- Datum: the elbow's centre; x outward, z up. The front half meets this one in the plane of both axes. Its screw boss, at x = 4, z = -4, ends in a 4.5 mm spigot 0.8 mm long and takes a 2.2 x 6.5 mm tapping screw from behind.
- Job: rear half of a toy robot's right upper arm, from the elbow hinge in the shoulder pod down to the forearm.
- Pod: a 14.15 mm bore along x, from x = -24.1 to -15, with an O-ring 14 x 1.5 at x = -18. Inboard of it is a 17 mm chamber to x = -28.4, widened to 24 mm for the arm's stop lugs everywhere but at the stop blocks. Outboard is a round seat of 17.3 mm radius.
- Rear stop block in the chamber: 68° to 140° from straight up, radius 8.5 to 12. The arm must swing from 16° back to 44° forward.
- Forearm: two facing sockets, 5.7 mm, their floors 23.6 mm apart, centred on x = 10.5, z = -35. Its 18.6 mm collar closes round the arm above them, tilted by 16°.
- Hinge friction: 145 mN·m. Children bend it by hand.
- 100,000 a year.

The arm has to be hinge, stop and strut at once, and one ABS moulding does all three. Split through both axes, it pulls straight from the mould.

A 34 mm ball fills the pod's seat with 0.3 mm to spare. From it a 14 mm stub runs through the bore to a 16.4 mm flange, which keeps the arm from pulling out. The stub's 7.6 mm bore leaves a 3.2 mm wall. Lugs of 24° either side of up and down meet the block at 68 - 24 = 44° forward and 180 - 24 - 140 = 16° back.

The stem is slim, so its wall is 2.5 mm where the ball has 1.5. A 1.4 mm rib runs up inside it from the cross pin. That pin, 5.6 mm thick and 23 mm long, fills the forearm's sockets. The collar holds the stem's lower end shut, so one screw inside the ball is enough.

CAD program (build123d, mm):

```python
"""Right upper arm back. The origin is the elbow's centre; x is outward, y is up (the brief's z) and z runs to the rear from the parting."""

import math
from bisect import bisect
from functools import cache
from itertools import accumulate
from typing import NamedTuple
from build123d import *

CUT, COMMON = Mode.SUBTRACT, Mode.INTERSECT
FRONT, BACK = OUTER, INNER = 0, 1
WALL = 1.5
DRAFT = 1.2  # degrees, skins and walls
RIB_DRAFT = 0.6  # degrees, ribs and bosses
SHOULDER_DRAFT = 3  # degrees, on the flanges of shafts that lie in the parting
SHUT_DRAFT = 3  # degrees, at windows where cavity and core shut on each other
COVE, ROOT = WALL / 2, 0.4  # radii in the inside corners of walls and at the roots of bosses
RIB = 1.1
GAP = 0.15  # between mouldings that lie against each other
LEAD_IN = 0.3
PILOT_D, PILOT_DEEP, CLEAR_D, BOSS_D = 1.75, 12, 2.5, 4.5
WELL_D, WELL_OUT, WELL_FLOOR, SPIGOT = 4.7, 7, 1.5, 0.8
STEM = [(-38.5, 3.5, 17.5, 6, 6.5, 2), (-35, 2.2, 18.8, 7, 8, 2), (-29, 1.9, 19.1, 6.8, 10, 2), (-24, 1.5, 18.8, 6, 10.3, 2), (-19, -0.8, 17.6, 7.5, 10, 2), (-13, -5, 15.5, 9.5, 10, 2), (-7, -7.5, 13, 10, 10, 2)]
BALL_R = 17
STUB_D, STUB_BORE, STUB_FLANGE_D, STUB_FLANGE, STUB_LUG_R, STUB_LUG = 14, 7.6, 16.4, (-27.4, -24.2), 11.6, 24
UPPER_SCREWS = [(4, -4)]
CROSS_PIN = (10.5, -35)
CROSS_PIN_D = 5.6
STEM_WALL = 2.5


def polar(r, angle, about=(0, 0)):
    return about[0] + r * math.cos(math.radians(angle)), about[1] + r * math.sin(math.radians(angle))


def oblong(x0, y0, x1, y1, r=0):
    return [(x0, y0, r), (x1, y0, r), (x1, y1, r), (x0, y1, r)]


def inset(points, by):
    """The outline (x, y, corner radius) moved inward."""
    ring = list(zip(points[-1:] + points[:-1], points, points[1:] + points[:1]))
    way = math.copysign(1, sum(p[0] * q[1] - q[0] * p[1] for _, p, q in ring))
    moved = []
    for o, p, q in ring:
        a, b = (Vector(*p[:2]) - Vector(*o[:2])).normalized(), (Vector(*q[:2]) - Vector(*p[:2])).normalized()
        shift = Vector(-a.Y - b.Y, a.X + b.X) * (way * by / (1 + a.dot(b)))
        radius = max(p[2] - by * way * math.copysign(1, a.cross(b).Z), 0.2) if len(p) > 2 and p[2] else 0
        moved.append((p[0] + shift.X, p[1] + shift.Y, radius))
    return moved


def contour(points, z=0):
    """A closed wire through (x, y) or (x, y, corner radius)."""
    corners = []
    for o, p, q in zip(points[-1:] + points[:-1], points, points[1:] + points[:1]):
        at = Vector(p[0], p[1], z)
        if len(p) > 2 and p[2]:
            a, b = (Vector(o[0], o[1], z) - at).normalized(), (Vector(q[0], q[1], z) - at).normalized()
            half = math.acos(a.dot(b)) / 2
            corners.append([at + a * (p[2] / math.tan(half)), at + (a + b).normalized() * (p[2] / math.sin(half) - p[2]), at + b * (p[2] / math.tan(half))])
        else:
            corners.append([at])
    edges = []
    for corner, following in zip(corners, corners[1:] + corners[:1]):
        edges += [Edge.make_three_point_arc(*corner)] if len(corner) == 3 else []
        edges.append(Edge.make_line(corner[-1], following[0]))
    return Wire(edges)


def prism(points, z0, z1, draft=DRAFT, true_at=None):
    """A drafted extrusion that narrows from z0 to z1 and has the outline's size at true_at (or z0)."""
    slope, true_at = math.tan(math.radians(draft)) * math.copysign(1, z1 - z0), z0 if true_at is None else true_at
    return Solid.make_loft([contour(inset(points, (z - true_at) * slope), z) for z in (z0, z1)], ruled=True)


def stroke(path, width):
    """The outline of a band along an open path."""
    ways = [(Vector(*q) - Vector(*p)).normalized() for p, q in zip(path, path[1:])]
    sides = [Vector(-a.Y - b.Y, a.X + b.X) * (width / 2 / (1 + a.dot(b))) for a, b in zip(ways[:1] + ways, ways + ways[-1:])]
    return [(p[0] + s.X, p[1] + s.Y) for p, s in zip(path, sides)] + [(p[0] - s.X, p[1] - s.Y) for p, s in zip(path, sides)][::-1]


def rib(path, z0, z1, thick=RIB):
    """A rib along a path: its tip at z0, its root at z1."""
    return prism(stroke(path, thick), z0, z1, -RIB_DRAFT)


def post(at, d, z0, z1, draft=RIB_DRAFT):
    """A round boss or core pin of diameter d at z0 that thickens toward z1."""
    foot = Plane((at[0], at[1], z0), x_dir=(1, 0, 0), z_dir=(0, 0, z1 - z0))
    if not draft:
        return Solid.make_cylinder(d / 2, abs(z1 - z0), foot)
    return Solid.make_cone(d / 2, d / 2 + abs(z1 - z0) * math.tan(math.radians(draft)), abs(z1 - z0), foot)


def coved(core, toward=Axis.Z, r=COVE):
    """The body of a hollow, rounded where the face at that end meets the walls."""
    end = core.faces().sort_by(toward)[-1]
    return core.solid().fillet(r, [edge for edge in end.edges() if edge.bounding_box().max.Z > 0])


def pin(at, d, z0, z1):
    return post(at, d, z0, z1, 0)


def peg(at, d, root, tip, draft=0, lead=LEAD_IN):
    """A pin with a lead-in at its tip, where its diameter is d."""
    foot = d / 2 + abs(tip - root) * math.tan(math.radians(draft))
    return turned([(0, root), (foot, root), (d / 2, tip - math.copysign(lead, tip - root)), (d / 2 - lead, tip), (0, tip)], at)


def turned(profile, at=(0, 0), along="Z"):
    """A body of revolution from (radius, place on the axis, corner radius) about an axis through at."""
    solid = Solid.revolve(Face(Plane.XZ * contour(profile)), 360, Axis.Z)
    way = {"Z": Rot(0, 0, 0), "X": Rot(0, 90, 0), "-X": Rot(0, -90, 0) * Rot(0, 0, 180), "Y": Rot(-90, 0, 0) * Rot(0, 0, 90)}[along]
    return Pos(*at) * way * solid


def stepped(steps, at=(0, 0), along="X", draft=SHOULDER_DRAFT, cutter=False):
    """A shaft in the parting plane from (diameter, from, to). Its shoulders are drafted by taking plastic away."""
    radii, places = [0, *(d / 2 for d, _, _ in steps), 0], [steps[0][1], *(end for _, _, end in steps)]
    profile = []
    for a, b, place in zip(radii, radii[1:], places):
        lean = (b - a) * math.tan(math.radians(draft))
        profile += [(r, place + lean * ((r == max(a, b)) - cutter)) for r in (a, b)]
    return turned(profile, at, along)


def bore(steps, at=(0, 0), along="X"):
    return stepped(steps, at, along, cutter=True)


def ball(at, r):
    return Pos(*at) * Rot(0, 90, 0) * Solid.make_sphere(r)


def above(z=0):
    return Solid.make_box(600, 600, 100, Plane((-300, -300, z)))


def curve_through(rows, count):
    """Rows at even steps on curves that pass through the given ones and never overshoot them."""
    steps = [math.hypot(b[0] - a[0], max(abs(v - u) for u, v in zip(a[1:4], b[1:4]))) for a, b in zip(rows, rows[1:])]
    rates = [[(v - u) / h for u, v in zip(a, b)] for a, b, h in zip(rows, rows[1:], steps)]
    slopes = [rates[0], *([2 * p * q / (p + q) if p * q > 0 else 0 for p, q in zip(a, b)] for a, b in zip(rates, rates[1:])), rates[-1]]
    run, out = [0, *accumulate(steps)], []
    for i in range(count):
        s = i * run[-1] / (count - 1)
        k = min(bisect(run, s) - 1, len(steps) - 1)
        t, h = (s - run[k]) / steps[k], steps[k]
        out.append([(1 + 2 * t) * (1 - t) ** 2 * a + t * (1 - t) ** 2 * h * p + t * t * (3 - 2 * t) * b + t * t * (t - 1) * h * q for a, b, p, q in zip(rows[k], rows[k + 1], slopes[k], slopes[k + 1])])
    return out


def sunk(rows, depth):
    """The rows of the surface that lies depth under the skin (over it, if negative)."""
    fine, out = curve_through(rows, 900), []
    low, high = fine[0][0], fine[-1][0]
    inner, outer = (max, min) if depth > 0 else (min, max)
    for row in fine[::15] + fine[-1:]:
        v = low + 0.97 * depth + (row[0] - low) * (1 - 1.94 * depth / (high - low))
        near = [(r, math.copysign(math.sqrt(depth**2 - (r[0] - v) ** 2), depth)) for r in fine if abs(r[0] - v) < abs(depth)]
        out.append((v, inner(r[1] + d for r, d in near), outer(r[2] - d for r, d in near), outer(r[3] - d for r, d in near), row[4]))
    return out


def section(v, u0, u1, depth, n, tilt, skirt):
    """Half a superellipse across the skin; it begins a skirt below the parting and leans by the draft."""
    middle, half, high = (u0 + u1) / 2, (u1 - u0) / 2, depth + skirt
    lean = math.tan(math.radians(DRAFT)) * high
    turns = [k * math.pi / 400 for k in range(401)]
    rise = [math.sin(t) ** (2 / n) if 0 < k < 400 else 0 for k, t in enumerate(turns)]
    fine = [(middle + (half - lean * r) * math.copysign(abs(math.cos(t)) ** (2 / n), math.cos(t)), high * r - skirt) for t, r in zip(turns, rise)]
    run = [0, *accumulate(math.dist(a, b) for a, b in zip(fine, fine[1:]))]
    spots = [(bisect(run, s := run[-1] * k / 12) - 1, s) for k in range(1, 12)]
    flat = [fine[0], *([a + (b - a) * (s - run[i]) / (run[i + 1] - run[i]) for a, b in zip(fine[i], fine[i + 1])] for i, s in spots), fine[-1]]
    points = [Vector(u, v + tilt * h, h) for u, h in flat]
    ways = [Vector(-lean, way * high * tilt, way * high).normalized() * (run[-1] / 12) for way in (1, -1)]
    return Wire([Edge.make_spline(points, ways, parameters=list(range(13)), scale=False), Edge.make_line(points[-1], points[0])])


def skin(table, half=0, depth=0, count=22):
    """One half of a sculpted body, or the body that lies depth inside it."""
    rows = [(*r[:3], r[3 + half], r[5]) for r in table]
    rows = curve_through(sunk(rows, depth) if depth else rows, count)
    slope = math.tan(math.radians(DRAFT))
    return Solid.make_loft([section(*r, slope * (1 - 2 * k / (count - 1)), 0.8 + 0.15 * depth) for k, r in enumerate(rows)])


def fan(at, r, a0, a1):
    return [at, *(polar(r, a0 + (a1 - a0) * k / 6, at) for k in range(7))]


def sector(r, a0, a1, start, end, at=(0, 0), along="X", cutter=False):
    """A wedge about an axis in the parting plane; its angles rise from the parting."""
    wedge = prism(fan((0, 0), 2 * r, a0, a1), start - 1, end + 1, 0) & stepped([(2 * r, start, end)], along="Z", cutter=cutter)
    way = {"X": Plane((0, 0, 0), x_dir=(0, 1, 0), z_dir=(1, 0, 0)), "Y": Plane((0, 0, 0), x_dir=(-1, 0, 0), z_dir=(0, 1, 0))}[along]
    return Pos(*at) * Location(way) * wedge


def pilot(at, mouth, end):
    """The drafted core hole for a tapping screw."""
    return post(at, PILOT_D, mouth, end, -RIB_DRAFT)


def add_bosses(places, tip=0, deep=PILOT_DEEP):
    """In a hollow: bosses that stand down to tip. Those that reach the parting go on as spigots."""
    add([post(at, BOSS_D, tip, 40) for at in places], mode=CUT)
    add([pilot(at, tip - (0.1 if tip else SPIGOT + 0.1), tip + deep) for at in places])


def round_roots(hollow, r=ROOT):
    """In a hollow: a radius where the ribs, bosses or walls that were last set in it meet the shell."""
    fillet([edge for edge in hollow.edges(Select.NEW) if edge.bounding_box().max.Z > GAP], r)


def add_wells(places):
    """In a hollow: the walls of the screw wells, with seats for the spigots of the other half."""
    add([post(at, WELL_OUT, 0, 40) for at in places], mode=CUT)
    add([pin(at, d, -1, end) for at in places for d, end in ((BOSS_D + GAP, SPIGOT), (CLEAR_D, SPIGOT + WELL_FLOOR + 1))])


def spigots(places):
    return [peg(at, BOSS_D, 0, -SPIGOT) - pilot(at, -SPIGOT - 0.1, 1) for at in places]


def wells(places):
    return [post(at, WELL_D, SPIGOT + WELL_FLOOR, 45) for at in places]


class Forms(NamedTuple):
    """A moulding: the body that the cavity forms, what the core leaves hollow in it, what stands into the core, the cavity's pins that reach past the parting, what is moulded in, and the core's saddles that stand out through windows."""

    outside: Part
    hollow: Part = None
    lugs: tuple = ()
    pins: tuple = ()
    inserts: tuple = ()
    saddles: tuple = ()


def leaning(core, *outlines, parting=0):
    """Saddles: the core where it runs on past the piece, up to outlines that lean so that the cavity can shut on them."""
    return [core & prism(points, parting, parting + 30, SHUT_DRAFT) for points in outlines]


def moulded(forms):
    with BuildPart() as piece:
        add(forms.outside)
        if forms.hollow:
            add(forms.hollow, mode=CUT)
        if forms.lugs:
            add(forms.lugs)
        if forms.pins or forms.inserts:
            add([*forms.pins, *forms.inserts], mode=CUT)
    return piece.part


@cache
def upper_arm_forms(half):
    """About the elbow, with the stub that turns in the pod and the cross pin that holds the forearm."""
    with BuildPart() as outside:
        add(ball((0, 0), BALL_R))
        add(skin(STEM, half, 0, 14))
        add(stepped([(STUB_FLANGE_D, *STUB_FLANGE), (STUB_D, STUB_FLANGE[1], -14)]))
        add([sector(STUB_LUG_R, turn - STUB_LUG, turn + STUB_LUG, *STUB_FLANGE) for turn in (0, 180)])
        add(stepped([(CROSS_PIN_D, -11.5, 11.5)], CROSS_PIN))
        add(above(), mode=COMMON)
        if half == BACK:
            add(wells(UPPER_SCREWS), mode=CUT)
    with BuildPart() as hollow:
        add(coved(skin(STEM, half, STEM_WALL, 14), -Axis.Y))
        add(rib([(CROSS_PIN[0], CROSS_PIN[1] - 3), (10, -24), (6.5, -12)], 0, 20, 1.4), mode=CUT)
        round_roots(hollow)
        add([ball((0, 0), BALL_R - WALL), bore([(STUB_BORE, -28, -12)])])
        (add_bosses if half == FRONT else add_wells)(UPPER_SCREWS)
    return Forms(outside.part, hollow.part, spigots(UPPER_SCREWS) if half == FRONT else (), saddles=leaning(hollow.part, oblong(STUB_FLANGE[0] - 0.4, -6, -20, 6)))


@cache
def make_right_upper_arm_back():
    return moulded(upper_arm_forms(BACK))


result = make_right_upper_arm_back()
```
